A three-pole 600 V, 200 A switch needs a cover that parts its arcs, caps its rotor bearings, lets the gas out and keeps a 12 mm finger out, in dry air up to 40 °C. It meets the switch base in a plane through the rotor's axis: from that axis and the middle pole, posts for 4.8 mm screws stand 85 mm below and 25 mm above, 110 mm each side, barriers with 30 mm journals stand at 40 and 103 mm each side, and the blades swing 36 mm out. At each pole, 80 mm apart, a strap and a 32 mm wide chute foot pass out 90 to 99 mm below the axis, a 25 mm wide fuse terminal passes out 31.5 to 37.5 mm above it, over a gap in the base's upper wall, and four loose arc plates, up to 12 mm behind the plane, end 52 mm below the axis and must stay down; a 242 mm wide shield ends 46.5 mm out with its top 82.5 mm below the axis, gas must leave above it, and 1,000 are needed a year.

The poles are parted by walls 43.5 mm deep and only 2.8 mm thick at the root. That suits injection moulding, here in flame-retardant, glass-filled PBT with 0.6 degrees of draft. How it stands the arc's gas is to be tested.

The roof's inner face is 43.5 mm from the axis, about 7 mm beyond the blades' swing. Each pole vents through three slots, 3 mm wide against fingers, that begin 3.5 mm above the shield's top. Lower down the roof widens to 240 mm and closes the shield's open end, with a 33 mm notch for each strap and chute foot.

The walls meet the base's barriers and carry the other half of the journal seats. Two fins per pole reach 13 mm behind the joint plane, so they stand over all four arc plates. The screw posts are hollow down to a 2.5 mm floor, which keeps the walls even and lets short screws do.

The part in FreeCAD (millimetres):

```python
"""Arc hood. Drawn on its roof. Its baffles cap the rotor's seats and part the straps; each pole vents through the roof, above the line shield."""

import math

import FreeCAD as App
import Part
from FreeCAD import Vector

PLAY = 0.2
CLEAR = 5.5
PITCH = 80
POLES = (-PITCH, 0, PITCH)
BAR_W = 25
BAR_T = 6
STRAP_Z = 17
DRAFT = 0.6
AXIS_Z = 116
JOURNAL_D = 30
BASE_FROM = -109
HOOD_TO = 24
HOOD_H = 46
HOOD_T = 2.5
BARRIERS = (-103, -PITCH / 2, PITCH / 2, 103)
POSTS = [(x, y) for x in (-85, 25) for y in (-110, 110)]
ARC_X, ARC_W, ARC_H, ARC_SEAT = (11, 4, -3, -10), 26, 37, 4
GUARD_W = 242


def rect(x0, y0, x1, y1, r=0):
    """A block as thick as the roof, with its upright edges rounded to r."""
    block = Part.makeBox(x1 - x0, y1 - y0, HOOD_T, Vector(x0, y0, 0))
    if r:
        block = block.makeFillet(r, [e for e in block.Edges if e.BoundBox.ZLength > HOOD_T / 2])
    return block


def discs(d, h, points):
    return [Part.makeCylinder(d / 2, h, Vector(x, y, 0)) for x, y in points]


def drafted(z0, z1, x0, y0, x1, y1):
    """A moulded block that narrows from z0 to z1."""
    h = z1 - z0
    d = h * math.tan(math.radians(DRAFT))
    # a wedge narrows along its y, so it is drawn lying down and then stood up
    block = Part.makeWedge(x0, 0, -y1, -y1 + d, x0 + d, x1, h, -y0, -y0 - d, x1 - d)
    block.rotate(Vector(0, 0, 0), Vector(1, 0, 0), 90)
    block.translate(Vector(0, 0, z0))
    return block


def bosses(z0, z1, d, points):
    """Moulded bosses or cored holes that narrow from d at z0 toward z1."""
    h = z1 - z0
    top = d / 2 - h * math.sin(math.radians(DRAFT))
    return [Part.makeCone(d / 2, top, h, Vector(x, y, z0)) for x, y in points]


half, t, strap = BARRIERS[-1] + 2, HOOD_T, STRAP_Z + BAR_T - AXIS_Z
plates = strap + ARC_SEAT + ARC_H

roof = rect(BASE_FROM, -half, HOOD_TO, half)
shield_end = rect(BASE_FROM, 1 - GUARD_W / 2, POSTS[0][0] + 10, GUARD_W / 2 - 1)  # closes the line shield's end
roof = roof.multiFuse([shield_end] + discs(18, t, POSTS)).removeSplitter()

vents = []
for pole in POLES:
    # strap and chute foot pass out here
    vents.append(rect(strap - 20, pole - ARC_W / 2 - 3.5, strap + 3.3, pole + ARC_W / 2 + 3.5))
    for y in (pole - 7, pole, pole + 7):
        vents.append(rect(strap + 14, y - 1.5, strap + 36, y + 1.5, 1))
roof = roof.cut(vents)

walls = [drafted(t, HOOD_H, BASE_FROM, y - 1.4, HOOD_TO, y + 1.4) for y in BARRIERS]
walls.append(drafted(t, HOOD_H, HOOD_TO - 2.8, BARRIERS[0], HOOD_TO, BARRIERS[-1]))
for y in POLES:  # tongues close the gaps under the fuse terminals to a finger
    walls.append(drafted(t, HOOD_H + 8, HOOD_TO - 2.8, y - BAR_W / 2, HOOD_TO, y + BAR_W / 2))
for y in [pole + side for pole in POLES for side in (-10, 10)]:  # fins keep the arc plates in their grooves
    walls.append(drafted(t, HOOD_H + ARC_X[0] + 2, plates, y - 1.4, plates + 16, y + 1.4))
hood = roof.multiFuse(walls + bosses(t, HOOD_H, 17, POSTS)).removeSplitter()

rotor_seats = Part.makeCylinder(
    JOURNAL_D / 2 + PLAY, 4 * PITCH, Vector(0, -2 * PITCH, HOOD_H), Vector(0, 1, 0)
)
hood = hood.cut(rotor_seats)
hood = hood.cut(bosses(0, HOOD_H - t, 12, POSTS))
hood = hood.cut(discs(CLEAR, HOOD_H + 1, POSTS))

result = hood.removeSplitter()
Part.show(result)
```
